The motor of a robot's second axis sticks out of the side of the shoulder casting and needs a cover that comes off for service.

Datum: the motor's axis at the joint plane; u across, v up, depth outward.

- The joint face runs from u −112 to 112 and v −122 to 112, with 54 mm corners, round an opening 192 mm square with 62 mm corners.
- It has six M5 threads, at (±87, 87), (±87, −95) and (±103, −28).
- The motor's tail, 101 mm across, reaches 50 mm out.
- Its encoder lead bends down to v −91, 35 mm out.
- The cover carries no load, but must stand knocks from passing trolleys.
- Dust and splash must stay out (IP54).
- Needed: 300 a year.

Knocks rule out thin plastic, and a press tool for a drawn steel shell would not pay at 300 a year. A sand casting in A356 with a 5 mm wall, made round one core, does the job and matches the casting that it closes.

The outline follows the joint face and steps inward as it rises, so the cap has draft on its sides and no sharp edge. It is 102 mm deep and leaves 47 mm behind the motor's tail. At the encoder lead the inside wall lies near v −115, well clear of the bend.

The six screws sit in notches, 20 mm wide and open to the side, so a key reaches them straight and water runs out. Their heads bear 15 mm above the joint, and M5 x 25 screws leave 10 mm for the thread. The joint, with 3 mm of stock, and the screws' seats are machined, and the cap closes on a bead of liquid gasket.

CAD program (build123d, mm):

```python
"""Shoulder cap.

It is drawn in the robot's frame: the brief's datum lies at x = 125, y = -160, z = 550, with u along y, v along z and depth along x.
"""

import math
from functools import cache
from typing import NamedTuple
from build123d import *

class Side(NamedTuple):
    """A side of a piece: u and v lie in it, levels count along w, and it looks toward way * w."""

    u: Vector
    v: Vector
    w: Vector
    way: int = 1
    origin: Vector = Vector()

    @property
    def out(self):
        return self.w * self.way

    @property
    def back(self):
        return self._replace(way=-self.way)

    def point(self, u, v, level):
        return self.origin + self.u * u + self.v * v + self.w * level

    def plane(self, level, u=0, v=0):
        return Plane(self.point(u, v, level), x_dir=self.u, z_dir=self.out)


EX, EY, EZ = Vector(1, 0, 0), Vector(0, 1, 0), Vector(0, 0, 1)
RIGHT = Side(EY, EZ, EX)
LEFT = RIGHT.back


def polar(r, angle, u=0, v=0):
    return (u + r * math.cos(math.radians(angle)), v + r * math.sin(math.radians(angle)))


def grid(us, vs):
    return [(u, v) for u in us for v in vs]


def rect(u0, u1, v0, v1, r=0):
    """An outline is a list of corners (u, v, radius)."""
    return [(u0, v0, r), (u1, v0, r), (u1, v1, r), (u0, v1, r)]


def square(half, r, u=0, v=0):
    return rect(u - half, u + half, v - half, v + half, r)


def turned_by(outline, angle, u=0, v=0):
    return [(*polar(math.hypot(a, b), math.degrees(math.atan2(b, a)) + angle, u, v), r) for a, b, r in outline]


def inset(outline, by):
    """The outline moved inward all round."""
    corners = [Vector(u, v) for u, v, _ in outline]
    sense = math.copysign(1, sum(a.cross(b).Z for a, b in zip(corners, corners[1:] + corners[:1])))
    moved = []
    for k, (corner, (_, _, r)) in enumerate(zip(corners, outline)):
        a, b = (EZ.cross(step.normalized()) * sense for step in (corner - corners[k - 1], corners[(k + 1) % len(corners)] - corner))
        corner = corner + (a + b) * (by / (1 + a.dot(b)))
        moved.append((corner.X, corner.Y, max(r - by * math.copysign(1, a.cross(b).Z * sense), min(r, 2))))
    return moved


class Disc(NamedTuple):
    d: float
    u: float = 0
    v: float = 0


class Slot(NamedTuple):
    """A slot along u."""

    d: float
    travel: float
    u: float = 0
    v: float = 0


class Pocket(NamedTuple):
    """A machined face, seat or bore, from top down to floor. cored: what is open beforehand; island: what stands."""

    name: str
    side: Side
    shape: object
    floor: float
    top: float
    cored: object = None
    island: object = None
    lead: float = 0  # lead-in chamfer at the top; a seat that has one is an H7 fit


class Holes(NamedTuple):
    """kind: drill, sink (flat floor), ream or tap; point: of the drill, in degrees."""

    name: str
    side: Side
    points: list
    top: float
    depth: float
    d: float
    kind: str = "drill"
    through: bool = False
    pitch: float = 0
    point: float = 140


METRIC = {2.5: (0.45, 4.5, 2, 2.9, 6), 3: (0.5, 5.5, 2.5, 3.4, 6), 4: (0.7, 7, 3, 4.5, 8), 5: (0.8, 8.5, 4, 5.5, 10), 6: (1, 10, 5, 6.6, 11),
          8: (1.25, 13, 6, 9, 15), 10: (1.5, 16, 8, 11, 18), 12: (1.75, 18, 10, 13.5, 20), 16: (2, 24, 14, 18, 26)}


def tap_drill(d, pitch):
    return round(d - pitch + 0.01, 1)


class Bolts(NamedTuple):
    """A set of screws: their heads bear at the level seat, their threads start at the level joint."""

    side: Side
    points: list
    m: float
    length: float
    seat: float
    joint: float

    def tapped(self, through=0):
        pitch = METRIC[self.m][0]
        depth = through or math.ceil(self.length - abs(self.seat - self.joint) + 2 * pitch)
        return Holes(f"M{self.m} threads", self.side, self.points, self.joint, depth, self.m, "tap", bool(through), pitch)

    def clear(self, top=None, bottom=None):
        top, bottom = self.seat if top is None else top, self.joint if bottom is None else bottom
        side = self.side if (top - bottom) * self.side.way > 0 else self.side.back
        return Holes(f"holes for M{self.m}", side, self.points, top, abs(top - bottom), METRIC[self.m][3], "drill", True)

    def sunk(self, top, d=0):
        return Holes(f"seats of the M{self.m} heads", self.side, self.points, top, abs(top - self.seat), d or METRIC[self.m][4], "sink")


SHOULDER_FORWARD, SHOULDER_HEIGHT = 160, 550
AXIS_2 = (-SHOULDER_FORWARD, SHOULDER_HEIGHT)
STOCK = 3  # on cast faces that are machined
CAP_JOINT = 125
MOTOR_BOX = rect(AXIS_2[0] - 112, AXIS_2[0] + 112, AXIS_2[1] - 122, AXIS_2[1] + 112, 54)
CAP_BOLTS = Bolts(RIGHT, [(AXIS_2[0] + u, AXIS_2[1] + v) for u, v in [*grid((-87, 87), (-95, 87)), *grid((-103, 103), [-28])]], 5, 25, CAP_JOINT + 15, CAP_JOINT)
CAP_ROWS = [(CAP_JOINT - STOCK, 0, 54), (172, 3, 58), (200, 12, 62), (219, 32, 58), (227, 62, 40)]  # level, inset, corner
CAP_WALL = 5
CAP_CUTS = [Pocket("joint face", LEFT, inset(MOTOR_BOX, -16), CAP_JOINT, CAP_JOINT - 4, square(80, 60, *AXIS_2)), CAP_BOLTS.clear(CAP_JOINT, CAP_BOLTS.seat + 4),
            CAP_BOLTS.sunk(CAP_BOLTS.seat + 4)]


def rim(side, level, shape):
    """The wire of a disc, a slot or an outline."""
    if isinstance(shape, Disc):
        return Wire.make_circle(shape.d / 2, side.plane(level, shape.u, shape.v))
    if isinstance(shape, Slot):
        r, a = shape.d / 2, shape.travel / 2
        p = [side.point(shape.u + u, shape.v + v, level) for u, v in ((-a, -r), (a, -r), (a + r, 0), (a, r), (-a, r), (-a - r, 0))]
        return Wire([Edge.make_line(*p[:2]), Edge.make_three_point_arc(*p[1:4]), Edge.make_line(*p[3:5]), Edge.make_three_point_arc(p[4], p[5], p[0])])
    corners, bends = [side.point(u, v, level) for u, v, _ in shape], []
    for k, (corner, (_, _, r)) in enumerate(zip(corners, shape)):
        a, b = ((other - corner).normalized() for other in (corners[k - 1], corners[(k + 1) % len(corners)]))
        half = math.radians(a.get_angle(b)) / 2
        leg = r / math.tan(half)
        bends.append((corner + a * leg, corner + (a + b).normalized() * (r / math.sin(half) - r) if r else None, corner + b * leg))
    edges = []
    for (start, middle, end), following in zip(bends, bends[1:] + bends[:1]):
        edges += [Edge.make_three_point_arc(start, middle, end)] if middle is not None else []
        edges.append(Edge.make_line(end, following[0]))
    return Wire(edges)


def sketch(side, level, shape, *holes):
    return Face(rim(side, level, shape), [rim(side, level, hole) for hole in holes])


def boss(side, start, end, shape, *holes, mode=Mode.ADD):
    """Extrudes a sketch from one level to another."""
    return extrude(sketch(side, start, shape, *holes), amount=abs(end - start), dir=side.w * math.copysign(1, end - start), mode=mode)


def blend(side, rows, ruled=True, mode=Mode.ADD):
    """Lofts through sketches, given as (level, shape)."""
    return loft([sketch(side, level, shape) for level, shape in rows], ruled=ruled, mode=mode)


def drafted(side, start, end, shape, angle=1.5, edge=0, mode=Mode.ADD):
    """A cast boss that narrows from start to end, where its edge is broken."""
    lean, way = abs(end - start) * math.tan(math.radians(angle)), math.copysign(1, end - start)
    rows = [(end - way * edge, inset(shape, lean)), (end - way * edge * 0.3, inset(shape, lean + edge * 0.3)), (end, inset(shape, lean + edge))] if edge else [(end, inset(shape, lean))]
    return blend(side, [(start, shape), *rows], mode=mode)


def spun(side, profile, u=0, v=0, mode=Mode.ADD):
    """Revolves a profile of (radius, level, rounding) about the side's axis through u, v."""
    cut = Side(side.u, side.w, side.v, 1, side.point(u, v, 0))
    return revolve(sketch(cut, 0, [(*p, 0)[:3] for p in profile]), Axis(cut.origin, side.w), mode=mode)


def hole_solid(holes, u, v):
    """One hole as the drill, reamer or tap leaves it."""
    r, depth, tip = holes.d / 2, holes.depth, math.tan(math.radians(90 - holes.point / 2))
    profile = [(0, -1), (r, -1), (r, depth)]
    if holes.through:
        profile = [(0, -1), (r, -1), (r, depth + 1), (0, depth + 1)]
    elif holes.kind == "sink":
        profile += [(0, depth)]
    else:
        core, more = {"tap": (tap_drill(holes.d, holes.pitch) / 2, 2 * holes.pitch), "ream": (r - 0.1, 1), "drill": (r, 0)}[holes.kind]
        profile += [(core, depth), (core, depth + more)] * bool(more) + [(0, depth + more + core * tip)]
    plane = holes.side.plane(holes.top, u, v)
    return Solid.revolve(Face(Wire.make_polygon([plane.origin + plane.x_dir * a - plane.z_dir * b for a, b in profile])), 360, Axis(plane.origin, plane.z_dir))


def machine(*cuts):
    """Takes faces, seats and holes off the piece in hand."""
    for cut in cuts:
        if isinstance(cut, Holes):
            add([hole_solid(cut, u, v) for u, v in cut.points], mode=Mode.SUBTRACT)
            continue
        side, top = cut.side, cut.top + cut.side.way * 0.5
        boss(side, cut.floor, top, cut.shape, *[cut.island] * bool(cut.island), mode=Mode.SUBTRACT)
        if cut.lead:
            r = cut.shape.d / 2
            spun(side, [(r - 1, top), (r + cut.lead + 0.5, top), (r - 1, cut.top - side.way * (cut.lead + 1))], cut.shape.u, cut.shape.v, Mode.SUBTRACT)


def screw_wells(bolts, d, top, more=0, step=45):
    """Cast notches in a cap for its screw heads, open toward its rim, or, with more, the bosses round them."""
    floor, half = bolts.joint - 8 if more else bolts.seat + 2, d / 2 + more
    middle = [sum(across) / len(bolts.points) for across in zip(*bolts.points)]
    for u, v in bolts.points:
        outward = 90 + step * round((math.degrees(math.atan2(v - middle[1], u - middle[0])) - 90) / step)
        notch = [(-half, -half, half - 0.5), (40, -half - 3, 2), (40, half + 3, 2), (-half, half, half - 0.5)]
        drafted(bolts.side, floor, top, turned_by(notch, outward, u, v), -2, mode=Mode.SUBTRACT)


def cap_section(by, corner):
    return [(u, v, corner) for u, v, _ in inset(MOTOR_BOX, by)]


@cache
def shoulder_cap_body():
    with BuildPart() as body:
        blend(RIGHT, [(x, cap_section(by, r)) for x, by, r in CAP_ROWS])
        screw_wells(CAP_BOLTS, 20, CAP_ROWS[-1][0] + 5)
    return body.part


@cache
def shoulder_cap_room():
    with BuildPart() as room:
        blend(RIGHT, [(x - 1 - k, cap_section(by + CAP_WALL - k * 0.4, r - CAP_WALL)) for k, (x, by, r) in enumerate(CAP_ROWS)])
        screw_wells(CAP_BOLTS, 20, CAP_ROWS[-1][0] + 5, CAP_WALL)
    return room.part


with BuildPart() as cap:
    add(shoulder_cap_body())
    add(shoulder_cap_room(), mode=Mode.SUBTRACT)
    machine(*CAP_CUTS)

result = cap.part
```
